A child sets this small fin by hand so that a toy submarine runs straight. Datum: the pivot's axis at the underside of the skeg; x aft, z up, mm.

- Skeg: vertical eye, 2.35 across at the mouth, opening slightly upward. The stock goes in from below.
- O-ring 1.5 x 1, slipped on from above. It lies in a 3.2 bore whose floor is at z 9.8, and its friction must hold the setting.
- A forked plate, slot 1.65, top face z 12.3, then slides round the stock from aft. The rudder must hang on it and not pull out.
- The skeg's rounded heel rises from x 3, z 0 to x 5.9, z 2.3. The skeg is 4 thick as far as x 1.9, and thins to 2.2 at x 3.8.
- Lowest point: z -8.8.
- Trim up to 30 degrees each way.
- 10 N from a finger, sideways at mid-blade.
- 200,000 a year, always wet.

Blade and stock are one acetal moulding, because acetal slides well in a plastic eye and is tough in thin sections.

The 2.2 mm stock passes the eye with 0.15 mm of play. Above z 9.8 it narrows to a 1.5 mm waist, where the O-ring is squeezed by 15% between waist and bore. A 2.2 mm knob tops the waist: small enough to enter from below, too large for the fork's 1.65 mm slot.

The blade reaches 5 mm ahead of the pivot and 6.3 behind, which keeps the water's push close to the pivot. It is 1.3 mm thick and ends at z -7.8. A horn follows the skeg's heel with a 0.35 mm gap, and meets the skeg only far beyond any useful trim.

With 10 N at mid-blade, the stock just inside the eye sees about 43 N mm / 1.05 mm3 = 41 MPa, against some 65 at yield. A push at the lower edge would bend it.

The model, in FreeCAD:

```python
"""Rudder. Trim rudder about its own stock, which turns in the skeg. A rubber ring in its waist holds its setting, and its knob hangs on the forked plate.

The constants' x and z count from the boat's nose, on the hull's axis; the code shifts them to the pivot's axis at the underside of the skeg, where the part has its origin.
"""

import FreeCAD as App
import Part
from FreeCAD import Vector

GAP, LEAD_IN = 0.05, 0.3  # how far the stock's foot lies under each face of the blade; chamfer on the knob
PLAY = 0.15  # the knob's play above the forked plate
SKEG_Z = -10.2
HEEL_X0 = 111.4
HEEL_X1 = 114.3
HEEL_Z = -7.9
SPAR_TOP = 2.1
RUDDER_X, RUDDER_HALF, RUDDER_Z, RUDDER_T, RUDDER_GAP = 108.4, (5, 6.3), -18, 1.3, 0.35
RUDDER_MARK = (105.8, -15.2, 3.2, 0.1)  # the round ejector mark on its port face: x, z, diameter, depth
STOCK_D = 2.2
WAIST_D = 1.5
KNOB_L = 1.1
EYE_L = 2.5
FRICTION_Z = -0.4


def heel(gap=0):
    """The rounded aft corner of the skeg, or the rudder's edge a gap behind it."""
    return (HEEL_X0 + gap / 2, SKEG_Z - gap), (HEEL_X1 - 1.2 + gap, SKEG_Z + 0.7 - gap), (HEEL_X1 + gap, HEEL_Z - gap)


ahead, behind = RUDDER_HALF
horn = [(x - RUDDER_X, z - SKEG_Z) for x, z in heel(RUDDER_GAP)]
foot = RUDDER_Z - SKEG_Z

arc = Part.Arc(*[Vector(x, -RUDDER_T / 2, z) for x, z in horn]).toShape()
outline = [horn[-1], (horn[-1][0] + 0.3, horn[-1][1] - 0.3), (behind, foot), (-ahead, foot), (-ahead, -RUDDER_GAP), (-1.2, -RUDDER_GAP), (-1.2, 0), (1.2, 0), (1.2, -RUDDER_GAP), horn[0]]
lines = Part.makePolygon([Vector(x, -RUDDER_T / 2, z) for x, z in outline])
blade = Part.Face(Part.Wire([arc] + lines.Edges)).extrude(Vector(0, RUDDER_T, 0))
corners = [e for e in blade.Edges if abs(e.CenterOfMass.z - foot) < 0.001 and abs(e.CenterOfMass.y) < 0.001]
blade = blade.makeFillet(0.5, corners)

x, z, d, depth = RUDDER_MARK
mark = Part.makeCylinder(d / 2, RUDDER_T / 2 + depth, Vector(x - RUDDER_X, depth - RUDDER_T / 2, z - SKEG_Z), Vector(0, -1, 0))
blade = blade.cut(mark)

r, waist, low = STOCK_D / 2, WAIST_D / 2, FRICTION_Z - SKEG_Z
high = SPAR_TOP + PLAY - SKEG_Z
knob = [(r, high), (r, high + KNOB_L - LEAD_IN), (r - LEAD_IN, high + KNOB_L), (0, high + KNOB_L)]
profile = [(0, -EYE_L), (RUDDER_T / 2 - GAP, -EYE_L), (r, -RUDDER_GAP), (r, low), (waist, low), (waist, high)] + knob
wire = Part.makePolygon([Vector(x, 0, z) for x, z in profile + profile[:1]])
stock = Part.Face(wire).revolve(Vector(0, 0, 0), Vector(0, 0, 1), 360)

result = blade.fuse(stock).removeSplitter()
Part.show(result)
```
